A 6.3 kg battery pack drops into the drone by hand, dozens of times a week. It must land softly on the frame plate, not on its electrical socket. Two supports are wanted, one along each side.

Measure from the pack's centre. It is 151 mm wide and 190 mm long, with 3 mm bevels along its lower edges and 8 mm corner radii. At one end a recess for the socket takes up the underside to 55.5 mm either side of the centre. The recess's roof is 35 mm above the pack's underside, and the socket's top is 35 mm above the plate; they must never touch. Side rails stand at 76 mm.

A hard landing presses with 185 N. The bay gets wet with crop chemicals. We build 100 drones a year. That makes 200 supports a year.

Thickness comes first. Roof and socket are at equal heights, so whatever lifts the pack becomes the gap between them. A 2 mm pad gives 2 mm.

It must not squash much. Two pads share 185 N over some 5,500 mm², or 0.03 MPa, which solid rubber hardly notices; a soft foam would lose part of the gap. EPDM also bears water and most crop chemicals.

Beside the socket, only a narrow band of the pack's underside is flat: from 55.5 mm, where the recess ends, to 72.5 mm, where the bevel begins. The pad is 16 mm wide to fit in it. At 174 mm long it stops 8 mm short of each end, inside the pack's corner radii. Its own corners are rounded to 4 mm, so they are less likely to peel.

The shape is flat and is laser-cut from sheet.

The part in CadQuery (millimetres):

```python
"""Battery pad. The origin is the middle of its underside, which is glued to the plate 64 mm to one side of the pack's centre."""

import cadquery as cq

BATTERY = (151, 190, 118)
BATTERY_PAD = 2
BATTERY_PAD_W = 16


def make_battery_pad():
    return (
        cq.Workplane("XY")
        .rect(BATTERY_PAD_W, BATTERY[1] - 16)
        .extrude(BATTERY_PAD)
        .edges("|Z")
        .fillet(4)
    )


result = make_battery_pad()
```
